- Holds three planets in a robot's hip roll drive, and turns freely with them.
- Datum: the drive's axis; z runs backward from the housing's front face.
- Planets: on a 24 mm radius, 120° apart, 26 mm across at the tips, from z = 4 to 30. Each turns on a 6 mm pin that is held at both ends.
- Sun gear in the middle: 26 mm across the tips. Fixed ring around: 70.4 mm inside its tips, from z = 19 to 30. Output ring in front of it: 65.4 mm inside its tips, from z = 2 to 18.5.
- Front lid: a separate ring up to z = 3.8 that holds the pins' front ends. It must be carried from here, and leave the planets a little end play.
- Behind the planets: a ball bearing 20 × 27 × 4 on the sun's shaft carries the part. A 60 mm lip seal, 4 mm wide from z = 30.5, must run on it.
- Load: at peak torque each pin pushes 1.1 kN sideways at both ends, in opposite directions.
- Eight a year.

The pins' two ends push opposite ways, so the lid tries to twist against the disc behind. Three posts between the planets must resist that.

Disc and posts are one piece of 7075-T6. The disc, 60 mm across and 5 mm thick, is turned: its rim is the seal's land, and it holds the bearing in a 26.99 mm seat, 4 mm deep, with a lip behind. The posts are then milled, 13 mm thick, on a 23 mm radius. They clear the planets by 4 mm, the sun by 3.5 mm and the output ring by 3.2 mm. At the root, 1.15 kN × 27 mm on a 13 mm round gives about 145 MPa, which 7075 bears.

Each post ends in a spigot of 8.96 mm that enters the lid and takes its side load, with an M3 thread in its end. The spigots are 1.2 mm long and the lid's holes 1 mm deep, so the lid stops 0.2 mm short of the planets. The pins are pressed into 5.98 mm holes in the disc.

The rim needs a hard skin for the seal: bare 7075 has about 150 HB, where a lip seal wants some 45 HRC, and at up to 2 m/s the lip would wear a groove and let grease past. So the rim is turned to 59.95 mm, hard-anodised 0.05 mm thick, which brings it back to 60 mm, as half the layer grows outward, and polished to Ra 0.4 without spiral marks. The layer has some 400 HV, or about 41 HRC: close to that mark, and enough in grease at this speed. All but the rim is masked, as the hard layer cracks early under bending and would weaken the posts' roots in fatigue.

The model, in build123d:

```python
"""Roll carrier."""

import math
from types import SimpleNamespace
from build123d import *

PLAY = 0.04  # comes off every spigot
TIGHT = 0.02  # comes off the hole of a pressed pin, and goes on the hole that it slides into
PRESS = 0.01  # a ball bearing's interference, on its journal and in its seat
LEAD = 0.5  # lead-in chamfer
SUN, WHEEL = 24, 24  # teeth of the sun and of a planet's large step
FIXED_RING = SUN + 2 * WHEEL
PLANETS = 3
PLANET_PIN_D = 6
PLANET_FLOAT, POST_SPIGOT = 0.2, (9, 1)  # lid to planets; diameter and depth of a carrier post in the lid
ROTOR_BEARING = (20, 27, 4)  # 6704
ROTOR_SEAT, ROTOR_LIP = ROTOR_BEARING[1] - PRESS, 25


def drive_size(name, stack, module, pinion, faces, stage=None, **sizes):
    """One size of drive, with the stations along its axis.

    kit: the size whose bearing, flange, seal and carrier lid it takes; stage: the name of its pinions and output ring, if these are its own;
    spline: diameter of the planet wheel's seat, and number of flutes.
    """
    step = 4 + faces[0]
    end = step + faces[1]
    ring = SUN + WHEEL + pinion
    ratio = round((1 + FIXED_RING / SUN) / (1 - FIXED_RING * pinion / (ring * WHEEL)), 1)  # 22 with a pinion of 18 teeth, 26.8 with 19
    return SimpleNamespace(name=name, stage=stage or name, module=module, pinion=pinion, ring=ring, ratio=ratio, orbit=module * (SUN + WHEEL) / 2, start=4, step=step, end=end,
                           stack=(end + 8, end + 8 + stack), length=end + stack + 14, **sizes)


SMALL_KIT = dict(kit="Small", module=1, roller=(80, 96), stator=(76, 96), seal=(60, 70), body_d=104, rib_circle=53, rib_blend=5.5,
                 retainer_d=112, retainer_circle=51.5, flange_t=7, ring_screw=3, ring_circle=37.2,
                 out_screw=5, out_circle=30, out_count=6, out_dowels=(0, 120, 240), pilot_d=20)
ROLL = drive_size("Roll", 25, pinion=19, faces=(15, 11), pin=35, spline=(16, 8), cup_end=85, rated=106, peak=260, speed=565, amps=20, **SMALL_KIT)


def polar(radius, angle, centre=(0, 0)):
    return centre[0] + radius * math.cos(math.radians(angle)), centre[1] + radius * math.sin(math.radians(angle))


def ring_of(radius, count, start=0, centre=(0, 0)):
    return [polar(radius, start + 360 * k / count, centre) for k in range(count)]


def facing(point, way):
    """A place on a face, with z pointing out of the metal."""
    return Location(Plane(origin=point, z_dir=way))


def on_z(z, points, way=1):
    return [facing((x, y, z), (0, 0, way)) for x, y in points]


def half_section(points):
    """Sketch for a revolve about z, from (diameter, z) or (diameter, z, chamfer)."""
    with BuildSketch(mode=Mode.PRIVATE) as section:
        Polygon(*[(p[0] / 2, p[1]) for p in points], align=None)
        for d, z, size in (p for p in points if len(p) == 3):
            chamfer(section.vertices().sort_by_distance((d / 2, z, 0))[0], size)
    return Plane.XZ * section.sketch


def drilled(places, profile):
    """Cuts a round hole at each place; profile: (diameter, depth) from the mouth inward."""
    with BuildPart(mode=Mode.PRIVATE) as tool:
        revolve(half_section([(0, 0), *[(d, -depth) for d, depth in profile], (0, -profile[-1][1])]))
    with Locations(*places):
        add(tool.part, mode=Mode.SUBTRACT)


def plain_holes(places, d, depth):
    drilled(places, [(d, 0), (d, depth)])


def tapped_holes(places, size, depth):
    plain_holes(places, size, depth)


def carrier_posts(size):
    return ring_of(size.orbit - 1, PLANETS, 180 / PLANETS)


size = ROLL

front, seat, width = size.end + 0.5, ROTOR_SEAT, ROTOR_BEARING[2]
tip = size.start - PLANET_FLOAT - POST_SPIGOT[1]
with BuildPart() as cage:
    # The rim's diameter is the finished one, over its hard-anodised layer
    revolve(half_section([(0, front), (size.seal[0], front), (size.seal[0], front + width + 1, LEAD), (0, front + width + 1)]))
    with BuildSketch(Plane.XY.offset(front)):
        with Locations(*carrier_posts(size)):
            Circle(6.5)
    extrude(amount=size.start - front)
    with BuildSketch(Plane.XY.offset(size.start)):
        with Locations(*carrier_posts(size)):
            Circle((POST_SPIGOT[0] - PLAY) / 2)
    extrude(amount=tip - size.start)
    drilled(on_z(front, [(0, 0)], -1), [(seat + 0.6, 0), (seat, 0.3), (seat, width), (ROTOR_LIP, width), (ROTOR_LIP, width + 1)])
    plain_holes(on_z(front, ring_of(size.orbit, PLANETS), -1), PLANET_PIN_D - TIGHT, width + 1)
    tapped_holes(on_z(tip, carrier_posts(size), -1), 3, 10)

result = cage.part
```
